This terminal joins one insulated solid wire to a circuit board without stripping; the wire is pushed on by a cap, with up to 25 N.

Positions are heights above the board's face, in mm, over the centre of the terminal's hole. The board is 1.0 thick and the plated hole 0.65 in diameter; the terminal is pressed in, must stay put by itself, and is then soldered on the far side. A plastic block surrounds it from 0.9 to 3.9 with a pocket 0.55 x 2.4. Above that the cap has a pocket of the same section, closed at 7.0. The wire lies across the pocket's long side and its centre ends 5.0 to 5.2 above the board. Copper is 0.40 to 0.57 in diameter, insulation 1.0 to 1.45. The joint carries 1.5 A and must stay tight for years indoors. 8,000,000 a year.

A flat fork does it: the wire is forced into a slot that cuts the insulation and grips the copper. At eight million a year it comes off a progressive die, in tinned phosphor bronze 0.4 mm thick.

The slot is 0.32 wide. That is less than the thinnest copper, 0.40, and still 0.8 of the sheet's thickness, which a punch can stand. A mouth 1.1 wide and 0.7 deep centres the wire. The fork is 6.7 high and its parallel slot runs from 6.0 down to 3.7, so the copper ends inside it. At 2.2 wide the fork leaves 0.1 a side in the pocket at the slot's root, and its taper to 1.8 leaves 0.19 at the wire and 0.3 at the tips. The thickest copper spreads the prongs by (0.57 - 0.32) / 2 = 0.125 a side at most where it lies. They lean out from the slot's root, so with the wire at 5.0 the tips move 0.125 x (6.7 - 3.7) / (5.0 - 3.7) = 0.29: they stay clear, if only just, even if the copper doesn't flatten at all.

The thrust goes into the board through shoulders 1.2 wide: 25 / ((1.2 - 0.65) x 0.4) = 114 MPa, which glass-epoxy board bears. The tail is 0.60 x 0.4, 0.72 across its corners. Plated holes vary by 0.05 either way, and it bites in every one from 0.60 to 0.70. A tail 0.55 wide is only 0.68 across: it bites in a hole of exactly 0.65, but in one of 0.70 the fork is loose by 0.02 and can fall out before it is soldered.

CAD program (FreeCAD, mm):

```python
"""IDC. A flat fork whose bevelled mouth cuts the insulation; its shoulders stand on y = 0, and the hole's centre is at x = 0, z = 0.2."""

import FreeCAD as App
import Part
from FreeCAD import Vector

TAIL_W = 0.4
TAIL_L = 0.6
BOARD_T = 1.0
BOARD_Y = 12.8
IDC_W, IDC_TIP_W, IDC_FOOT_W, IDC_T, IDC_L = 2.2, 1.8, 1.2, 0.4, 6.7
IDC_TAIL_W = 0.6  # its corners bite into any plated hole from 0.60 to 0.70
IDC_SLOT, IDC_SLOT_L, IDC_MOUTH_W, IDC_MOUTH_L = 0.32, 3, 1.1, 0.7  # for 23 to 26 AWG
FLOOR_Y = 14.7
BLOCK_Y = BOARD_Y + BOARD_T


def idc_side():
    """Half the outline of an IDC, from its tail round to the root of its slot."""
    root = IDC_L - IDC_SLOT_L
    return [(TAIL_W / 2, -BOARD_T - TAIL_L), (IDC_TAIL_W / 2, -BOARD_T), (IDC_TAIL_W / 2, 0), (IDC_FOOT_W / 2, 0), (IDC_W / 2, FLOOR_Y - BLOCK_Y),
            (IDC_W / 2, root), (IDC_TIP_W / 2, IDC_L), (IDC_MOUTH_W / 2, IDC_L), (IDC_SLOT / 2, IDC_L - IDC_MOUTH_L), (IDC_SLOT / 2, root)]


right = [Vector(x, y, 0) for x, y in idc_side()]
left = [Vector(-x, y, 0) for x, y in reversed(idc_side())]
sides = Part.makePolygon(left + right)
slot_root = Part.Arc(right[-1], Vector(0, IDC_L - IDC_SLOT_L - IDC_SLOT / 2, 0), left[0]).toShape()
idc = Part.Face(Part.Wire(sides.Edges + [slot_root])).extrude(Vector(0, 0, IDC_T))

result = idc
Part.show(result)
```
